In a drone's direct-drive motor the bell carries the propeller and turns on this part. Datum: outer face of the lower bearing; z toward the propeller.

- Two ball bearings, bore 20 mm, at z 0 to 9 and z 48 to 57. The part must slide into them without force on the balls.
- Bell: a 20 mm bore from z 58 to 81, fixed tightly to the part.
- Between the upper bearing's inner ring and the bell: a shim ring, bore 20 mm, outside 28 mm, 1 mm thick.
- The propeller drives through the bell, so no torque passes here.
- Bending at the upper bearing, reversing: 47 N m in cruise, 80 N m at full speed.
- Thrust: 580 N away from the bearings on some motors, toward them on others.
- Room below z 0: 6 mm, in a 36 mm hole.
- Room above z 81: 14 mm, in a 28 mm bore.
- 400 a year. Rain may reach it.

Reversed bending rules, and its peak lies between the upper bearing and the bell. I keep one diameter through both bearings and on to the bell: 80 N m on 19.98 mm gives 102 MPa. The edge of the press fit may double that. Hardened 420 stainless at 48 HRC endures far more, and it resists rain.

The part is turned in one set-up, hardened, then ground on its seats. At 19.98 mm it slides into the bearings and is set there in retaining compound. The bell's seat is 20.06 mm, for a press fit.

A 24 mm head, 3 mm thick, lies on top of the bell and takes thrust away from the bearings. Thrust toward them goes from the bell through the shim into the upper bearing, so the part needs no shoulder there. A small relief under the head gives the grinding wheel room to run out.

Below the lower bearing the diameter drops to 17.9 mm, with room for a shim and a groove for the clip. Bending has faded out there, so the groove does no harm. The tail ends at z −5.

CAD program (build123d, mm):

```python
"""Motor shaft. Hardened and ground, and without a step where it is bent: the rotor's 47 N m in cruise give 60 MPa, and its 80 at full speed 102.
The outer face of the lower bearing, the brief's z 0, lies at z 55 here."""

from build123d import *

LEAD_IN = 0.5
PLATE_Z = 49
PLATE_T = 6
BASE_Z = PLATE_Z + PLATE_T
BEARING_BORE = 20
TAIL_SHIM = (25, 18, 1)
CAN_TOP = 113
BELL_TOP = 125
SHAFT_SEAT_D, SHAFT_PLAY, SHAFT_PRESS, SHAFT_HEAD, SHAFT_TAIL, END_PLAY = BEARING_BORE, 0.02, 0.06, (24, 3), (17.9, 5), 0.1
PILOT = (28, 11)
SHAFT_RELIEF = (1.5, 0.3)  # for the grinding wheel, under the head
CLIP_GROOVE = 12
CLIP_T = 1.3


def outline(*corners, on=Plane.XY):
    """A polygon of (x, y) corners; (x, y, r) is rounded."""
    with BuildSketch() as flat:
        Polygon(*(c[:2] for c in corners))
        for x, y, r in (c for c in corners if len(c) == 3):
            fillet(flat.vertices().sort_by_distance((x, y, 0))[0], r)
    return on * (flat.sketch if flat.face().normal_at().Z > 0 else -flat.face())


def spun(*corners):
    """Half of a turned section, as (radius, height) corners."""
    return outline(*corners, on=Plane.XZ)


PILOT_TOP = BELL_TOP + PILOT[1]
SHAFT_D, SHAFT_END, SHAFT_SEAT, SHAFT_TOP = BEARING_BORE - SHAFT_PLAY, BASE_Z - SHAFT_TAIL[1], (SHAFT_SEAT_D + SHAFT_PRESS) / 2, PILOT_TOP + SHAFT_HEAD[1]
TAIL_R, GROOVE_HIGH = SHAFT_TAIL[0] / 2, BASE_Z - END_PLAY - TAIL_SHIM[2]
GROOVE_LOW = GROOVE_HIGH - CLIP_T - 0.05
SEAT_LOW, SEAT_HIGH, RELIEF_FLOOR = CAN_TOP + 1, PILOT_TOP - SHAFT_RELIEF[0], SHAFT_SEAT - SHAFT_RELIEF[1]
SHAFT_LINE = [(0, SHAFT_END), (TAIL_R - LEAD_IN, SHAFT_END), (TAIL_R, SHAFT_END + LEAD_IN),
              (TAIL_R, GROOVE_LOW), (CLIP_GROOVE / 2, GROOVE_LOW), (CLIP_GROOVE / 2, GROOVE_HIGH), (TAIL_R, GROOVE_HIGH),
              (TAIL_R, BASE_Z), (SHAFT_D / 2, BASE_Z + SHAFT_D / 2 - TAIL_R), (SHAFT_D / 2, CAN_TOP),
              (SHAFT_SEAT, SEAT_LOW), (SHAFT_SEAT, SEAT_HIGH), (RELIEF_FLOOR, SEAT_HIGH), (RELIEF_FLOOR, PILOT_TOP),
              (SHAFT_HEAD[0] / 2, PILOT_TOP), (SHAFT_HEAD[0] / 2, SHAFT_TOP), (0, SHAFT_TOP)]
line = SHAFT_LINE

with BuildPart() as piece:
    revolve(spun(*line), Axis.Z)

result = piece.part
```
